- Housing and air cylinder of a miniature gripper. Datum: rear face on the bore's axis; x forward, y across, z up.
- Air to 5.9 bar behind a 10 mm piston: seal at x 10.4 to 14.4, front stop at x 24.4, then a 3.93 mm rod.
- Rear cap: 10.93 mm flange, 15° cone, 10.33 mm spigot with O-ring, ending at x 6.4; a 0.8 mm wire ring at x 1.5 to 2.3 takes its 50 N.
- Two levers 6 mm thick on 3 mm shafts at x 34, y ±6.3.
- Finger guide seats at x 40.4: four M1.6 screws at y ±9.5, z ±5.6; two 1.2 mm dowels at y ±6.1, z 5.8; its bridge, 4 x 10.4 mm, reaches 2 mm back.
- Both narrow sides take switches: groove mouth 5, inside 6.2, depth 5.2 mm.
- Brackets, all M3: rear at y 9, z 6 and opposite; broad faces at x 23, y ±8; narrow sides at x 27, z ±5.7. Rear recess 11 H9, 1.5 mm deep.
- Two M3 air ports: supply behind the piston, vent in front of it. There a return spring, 8 mm outside, sits round the rod and bears on the bore's end at x 24.4.
- 10,000 a year.

The switch grooves are undercut and run lengthways, so I extrude the section in 6063-T6, saw it to 40.4 mm and mill the rest. At 23 mm wide, at least 1.08 mm of wall stays between a switch groove and the pressurised bore. At 16.4 mm thick, the rear M3 holes keep 0.7 mm to the broad faces.

Hard anodising gives the piston and rod a running surface. It closes a bore by about 0.025 mm, so the cylinder is cut to 10.04 mm. The shaft holes are cut to 3.04 mm and end at 3.015 mm: cut to 3 mm, they would shrink to 2.975 mm and refuse their 3 mm shafts. The two dowel holes are cut to 1.18 mm and plugged before anodising, since a coat in them would raise the dowels' press from 0.02 to 0.045 mm. The bore steps from 11 to 10.4 to 10 mm over 15° ramps: the first stops the cap's cone, and neither seal scrapes past the ring groove or the supply passage.

A slot 6.2 mm high and 12 mm deep locates the levers endwise with 0.2 mm of play. An 8 x 14.4 mm well across it takes the guide's bridge and saves weight. The shaft holes start from the underside and stop short of the top. Slanted 1 mm passages join the ports to the bore.

The part in CadQuery (millimetres):

```python
"""Body."""

import math
import cadquery as cq

TAP_DRILL = {1.6: 1.25, 2: 1.6, 2.5: 2.05, 3: 2.5}
DRILL_POINT, SPOT_POINT = 140, 118
MOUTH = 0.2  # countersink round a tapped or reamed hole
LEAD_IN = 0.3  # where a pin, rod or roller goes in
PRESS = 0.02  # holes for pressed pins are this much under size, and plugged for anodising
BODY_L, BODY_W, BODY_T, BODY_R = 40.4, 23, 16.4, 0.5
GROOVE_MOUTH, GROOVE_W, GROOVE_DEPTH, GROOVE_LIP, GROOVE_R = 5, 6.2, 5.2, 0.9, 0.2  # takes a slide-in magnetic switch
SLOT_W, SLOT_DEPTH = 6.2, 12
WELL_W, WELL_H, WELL_DEPTH, WELL_R = 8, 14.4, 11, 3  # across the slot; takes the rail's bridge, holds grease and lightens the body
MOUNT_THREAD = 3  # M3 x 0.5 on the broad faces, the narrow sides and the rear
FACE_HOLE_X, FACE_HOLE_PITCH = 23, 16
SIDE_HOLE_X, SIDE_HOLE_PITCH = 27, 11.4
REAR_HOLE_Y, REAR_HOLE_Z = 9, 6
MOUNT_DEPTH, MOUNT_DRILLED = 6, 8  # the rear holes are blind; those of the two narrow sides are drilled on until they meet
RECESS_D, RECESS_DEPTH = 11, 1.5  # 11 H9 once coated, for a locating spigot
COAT_ROOM = 0.04  # bores and shaft holes are cut this much over size; hard anodising closes them by 0.025, to the middle of H9
BORE = 10
CAP_BORE, CAP_BORE_END, BORE_END, RAMP_ANGLE = 10.4, 8.8, 24.4, 15
RAMP_SLOPE = math.tan(math.radians(RAMP_ANGLE))
CAP_RAMP_L, BORE_RAMP_L = (RECESS_D - CAP_BORE) / 2 / RAMP_SLOPE, (CAP_BORE - BORE) / 2 / RAMP_SLOPE
ROD_HOLE = 4  # a plain coated bearing; the spring's chamber is vented and needs no seal
RING_WIRE = 0.8
RING_PLAY = 0.1  # the cap gives this far against the spring to let the ring in
RING_GROOVE_D = RECESS_D + RING_WIRE
RELEASE_D = 0.8  # a pin through the underside lifts the ring's end out of its groove
PORT_THREAD, PORT_DEPTH, PORT_DRILLED = 3, 5, 6.2  # M3 x 0.5 air ports in the far side
SUPPLY_X, VENT_X, PORT_Z = 8, 17.5, -5.5
PASSAGE_D, PASSAGE_SLANT, PASSAGE_L = 1, 12, 7.6  # from the middle of a port into the bore
CAP_FLANGE_T = 0.8
CAP_FLANGE_X = RECESS_DEPTH + RING_WIRE
CAP_SPIGOT_X = CAP_FLANGE_X + CAP_FLANGE_T
PIVOT_X, ARM = 34, 6.3
SHAFT_D = 3
SHAFT_TOP = 5.6
SHAFT_DRILLED, SHAFT_PILOT = 6.4, 2.8
SET_THREAD = 2
SET_Z = -5
RAIL_SCREW = 1.6
RAIL_SCREW_Y = 9.5
RAIL_SCREW_Z = 5.6
RAIL_TAPPED, RAIL_DRILLED = 4, 5
DOWEL_D = 1.2
DOWEL_Y, DOWEL_Z = 6.1, 5.8  # must match the holes in the finger guide
DOWEL_DEPTH, DOWEL_DRILLED, DOWEL_PILOT = 3, 3.8, 1.1
SIDES = (1, -1)
FACE_HOLES = [((FACE_HOLE_X, a * FACE_HOLE_PITCH / 2, b * BODY_T / 2), (0, 0, -b)) for b in SIDES for a in SIDES]
SIDE_HOLES = [((SIDE_HOLE_X, a * BODY_W / 2, b * SIDE_HOLE_PITCH / 2), (0, -a, 0)) for a in SIDES for b in SIDES]
REAR_HOLES = [((0, a * REAR_HOLE_Y, a * REAR_HOLE_Z), (1, 0, 0)) for a in SIDES]
PORTS = [((x, BODY_W / 2, PORT_Z), (0, -1, 0)) for x in (SUPPLY_X, VENT_X)]
PASSAGE_WAY = (0, -math.cos(math.radians(PASSAGE_SLANT)), math.sin(math.radians(PASSAGE_SLANT)))
PASSAGES = [((x, (BODY_W - PORT_DRILLED) / 2, PORT_Z), PASSAGE_WAY) for x in (SUPPLY_X, VENT_X)]
SHAFT_HOLES = [((PIVOT_X, a * ARM, -BODY_T / 2), (0, 0, 1)) for a in SIDES]
RELEASE_HOLES = [((RECESS_DEPTH + (RING_WIRE + RING_PLAY) / 2, 0, -BODY_T / 2), (0, 0, 1))]
SET_HOLES = [((BODY_L, a * ARM, SET_Z), (-1, 0, 0)) for a in SIDES]
RAIL_SCREW_HOLES = [((BODY_L, a * RAIL_SCREW_Y, b * RAIL_SCREW_Z), (-1, 0, 0)) for b in SIDES for a in SIDES]
DOWEL_HOLES = [((BODY_L, a * DOWEL_Y, DOWEL_Z), (-1, 0, 0)) for a in SIDES]


def point_length(d, angle=DRILL_POINT):
    """Length of a drill's point."""
    return d / 2 / math.tan(math.radians(angle / 2))


def hole(d, depth, pilot=None, drilled=None, mouth=MOUTH):
    """Cutter along +Z for a countersunk hole; a blind one runs on at its pilot's size into the drill's point."""
    outline = [(0, 0), (d / 2 + mouth, 0), (d / 2, mouth), (d / 2, depth)]
    outline += [(pilot / 2, depth), (pilot / 2, drilled), (0, drilled + point_length(pilot))] if pilot else [(0, depth)]
    return cq.Workplane("XZ").polyline(list(dict.fromkeys(outline))).close().revolve(360, (0, 0), (0, 1))


def sink(part, cutter, mouths):
    """Cuts a hole at each mouth of the part."""
    for at, way in mouths:
        part = part.cut(cutter.val().moved(cq.Plane(at, normal=way).location))
    return part


def extruded_body():
    """The extruded section, with a switch groove in each narrow side."""
    room = GROOVE_DEPTH - GROOVE_LIP
    grooves = (
        cq.Workplane("YZ")
        .rarray(BODY_W - 2 * GROOVE_LIP - room, 1, 2, 1)
        .rect(room, GROOVE_W)
        .extrude(BODY_L)
        .edges("|X")
        .fillet(GROOVE_R)
    )
    mouths = (
        cq.Workplane("YZ")
        .rarray(BODY_W - GROOVE_LIP, 1, 2, 1)
        .rect(2 * GROOVE_LIP, GROOVE_MOUTH)
        .extrude(BODY_L)
    )
    return (
        cq.Workplane("YZ")
        .rect(BODY_W, BODY_T)
        .extrude(BODY_L)
        .edges("|X")
        .fillet(BODY_R)
        .cut(grooves)
        .cut(mouths)
    )


recess, cap_bore, bore = ((d + COAT_ROOM) / 2 for d in (RECESS_D, CAP_BORE, BORE))
groove_end, slot_floor = CAP_FLANGE_X + RING_PLAY, BODY_L - SLOT_DEPTH
body = extruded_body()
# recess, ring groove, cap's bore, cylinder and rod bearing
bores = (
    cq.Workplane("XY")
    .polyline([
        (0, 0), (0, recess + MOUTH), (MOUTH, recess),
        (RECESS_DEPTH, recess), (RECESS_DEPTH, RING_GROOVE_D / 2), (groove_end, RING_GROOVE_D / 2), (groove_end, recess),
        (CAP_SPIGOT_X, recess), (CAP_SPIGOT_X + CAP_RAMP_L, cap_bore), (CAP_BORE_END, cap_bore), (CAP_BORE_END + BORE_RAMP_L, bore),
        (BORE_END, bore), (BORE_END, ROD_HOLE / 2), (slot_floor - point_length(2 * LEAD_IN, SPOT_POINT), ROD_HOLE / 2),
        (slot_floor, ROD_HOLE / 2 + LEAD_IN), (slot_floor, 0),
    ])
    .close()
    .revolve(360, (0, 0), (1, 0))
)
body = body.cut(bores)
# lever slot and the well across it
slot = cq.Workplane("XY").box(SLOT_DEPTH, BODY_W, SLOT_W).translate((BODY_L - SLOT_DEPTH / 2, 0, 0))
well = (
    cq.Workplane("YZ")
    .workplane(offset=BODY_L)
    .rect(WELL_W, WELL_H)
    .extrude(-WELL_DEPTH)
    .edges("|X")
    .fillet(WELL_R)
)
body = body.cut(slot).cut(well)
# mounting threads on five faces
body = sink(body, hole(MOUNT_THREAD, BODY_T / 2), FACE_HOLES)
body = sink(body, hole(MOUNT_THREAD, MOUNT_DEPTH, TAP_DRILL[MOUNT_THREAD], MOUNT_DRILLED, MOUTH / 2), REAR_HOLES)
body = sink(body, hole(MOUNT_THREAD, MOUNT_DEPTH, mouth=MOUTH / 2), SIDE_HOLES)
body = sink(body, hole(TAP_DRILL[MOUNT_THREAD], BODY_W, mouth=0), SIDE_HOLES[:2])
# air ports and their passages
body = sink(body, hole(PORT_THREAD, PORT_DEPTH, TAP_DRILL[PORT_THREAD], PORT_DRILLED, MOUTH / 2), PORTS)
body = sink(body, hole(PASSAGE_D, PASSAGE_L, mouth=0), PASSAGES)
# lever shafts, their set screws, and the release hole of the snap ring
body = sink(body, hole(SHAFT_D + COAT_ROOM, BODY_T / 2 + SHAFT_TOP, SHAFT_PILOT, BODY_T / 2 + SHAFT_DRILLED, LEAD_IN), SHAFT_HOLES)
body = sink(body, hole(SET_THREAD, BODY_L - PIVOT_X), SET_HOLES)
body = sink(body, hole(RELEASE_D, (BODY_T - BORE) / 2, mouth=0), RELEASE_HOLES)
# seat of the rail
body = sink(body, hole(RAIL_SCREW, RAIL_TAPPED, TAP_DRILL[RAIL_SCREW], RAIL_DRILLED), RAIL_SCREW_HOLES)
body = sink(body, hole(DOWEL_D - PRESS, DOWEL_DEPTH, DOWEL_PILOT, DOWEL_DRILLED, LEAD_IN), DOWEL_HOLES)

result = body
```
